Two of these hold up the telescope of a theodolite, about 0.4 kg in all, so that it can be rolled or lifted out and laid in end for end; a hand at the eyepiece may push one sideways with 1.5 N. From the top of the brass bar that carries it, 10 mm wide and ending 3 mm outside the support's middle, the line of sight lies 35.5 mm up; the telescope rests on a 23 mm collar between flanges 6.6 mm apart, and M2.5 screws come up through the bar at the support's middle and 12.5 mm further in. A clip with tongues 1.9 mm thick closes over the collar on two cross pins, 2 and 1.9 mm thick, 36.5 mm up and 14.5 mm either side; 200 are needed a year, for use outdoors.

The telescope must return to the same place after every lift, so the collar rests in a 90° vee. It touches on two lines whatever its exact size, where a round seat would need play.

The upright is 6 mm thick, which leaves 0.3 mm to each flange. It rises 10 mm wide from the bar, then spreads to 34.4 mm to carry the pins. Each fork end has a 2 mm slot for the clip's tongue and a 2 mm cross hole. The 1.5 N push, 35.5 mm up, bends the 10 by 6 mm section to about 0.5 MPa.

A foot 22.5 mm long and 5 mm thick spreads the load along the bar. Its two M2.5 threads stop it turning, and the screws from below leave no heads in view. The thread under the upright is blind.

It is milled from a brass block, foot up, with inside corners of 4 mm radius at the vee and the flare.

The part in FreeCAD (millimetres):

```python
"""Wye. The right-hand wye, from the middle of its upright; z = 0 is the axis on which the bar tilts, 27 mm below the bar's top."""

from math import radians, sqrt, tan

import FreeCAD as App
import Part
from FreeCAD import Vector

PITCH = {1.6: 0.35, 2: 0.4, 2.5: 0.45, 3: 0.5, 4: 0.7}
BLIND = 6  # depth of blind M2.5 threads
BAR_L = 135
BAR_T = 10
BAR_TOP = 27
WYE_T, WYE_FOOT_L, WYE_FOOT_T, WYE_TOE, WYE_KNEE = 6, 22.5, 5, 30, 44.5
WYE_SCREWS = (52, 64.5)  # from under the bar
KNUCKLE_Y = 14.5
KNUCKLE_UP = 1
KNUCKLE_R = 2.7
TONGUE_T = 2
PIN_D = 2
SIGHT_H = 62.5
BEARING_D = 23
WYE_X, KNUCKLE_Z = (BAR_L - WYE_T) / 2, SIGHT_H + KNUCKLE_UP
FORK_Z = KNUCKLE_Z - KNUCKLE_R - 0.6


def tapped_hole(d, depth, pos, direction):
    """A blind thread, with the tapping drill's hole under it."""
    thread = Part.makeCylinder(d / 2, depth, pos, direction)
    drill = Part.makeCylinder((d - PITCH[d]) / 2, depth + 1.5 * PITCH[d], pos, direction)
    return thread.fuse(drill)


inner, outer, apex = KNUCKLE_Y - KNUCKLE_R, KNUCKLE_Y + KNUCKLE_R, SIGHT_H - BEARING_D / sqrt(2)
outside = [(BAR_T / 2, BAR_TOP), (BAR_T / 2, WYE_KNEE), (outer, WYE_KNEE + 14), (outer, KNUCKLE_Z)]
crotch = [(inner, KNUCKLE_Z), (inner, apex + inner), (0, apex), (-inner, apex + inner), (-inner, KNUCKLE_Z)]
toe = WYE_T / 2 - WYE_FOOT_L


def polyline(points):
    return Part.makePolygon([Vector(-WYE_T / 2, y, z) for y, z in points]).Edges


def knuckle(y):
    return Part.Arc(
        Vector(-WYE_T / 2, y + KNUCKLE_R, KNUCKLE_Z),
        Vector(-WYE_T / 2, y, KNUCKLE_Z + KNUCKLE_R),
        Vector(-WYE_T / 2, y - KNUCKLE_R, KNUCKLE_Z),
    ).toShape()


# the upright with its knuckles, rounded at the knees, the crotch and the bends of the arms
outline = Part.Wire(
    polyline([(-y, z) for y, z in reversed(outside)] + outside)
    + [knuckle(KNUCKLE_Y)]
    + polyline(crotch)
    + [knuckle(-KNUCKLE_Y)]
)
wye = Part.Face(outline).extrude(Vector(WYE_T, 0, 0))
bends = []
for edge in wye.Edges:
    c = edge.CenterOfMass
    if abs(c.x) < 1 and abs(c.y) < inner + 1 and WYE_KNEE - 1 < c.z < KNUCKLE_Z - 1:
        bends.append(edge)
wye = wye.makeFillet(4, bends)

# the pin holes
for y in (-KNUCKLE_Y, KNUCKLE_Y):
    wye = wye.cut(Part.makeCylinder(PIN_D / 2, 2 * WYE_T, Vector(-WYE_T, y, KNUCKLE_Z), Vector(1, 0, 0)))

# the foot
profile = [
    (toe, BAR_TOP),
    (0, BAR_TOP),
    (0, BAR_TOP + WYE_FOOT_T),
    (toe + 4 * tan(radians(WYE_TOE)), BAR_TOP + WYE_FOOT_T),
    (toe, BAR_TOP + WYE_FOOT_T - 4),
]
foot = Part.Face(
    Part.makePolygon([Vector(x, -BAR_T / 2, z) for x, z in profile + profile[:1]])
).extrude(Vector(0, BAR_T, 0))
wye = wye.fuse(foot).removeSplitter()

# the fork for the tongues
wye = wye.cut(Part.makeBox(TONGUE_T, 3 * outer, 10, Vector(-TONGUE_T / 2, -1.5 * outer, FORK_Z)))

# the screws
wye = wye.cut(Part.makeCylinder(2.5 / 2, WYE_FOOT_T, Vector(WYE_SCREWS[0] - WYE_X, 0, BAR_TOP)))
wye = wye.cut(tapped_hole(2.5, BLIND, Vector(WYE_SCREWS[1] - WYE_X, 0, BAR_TOP), Vector(0, 0, 1)))

result = wye
Part.show(result)
```
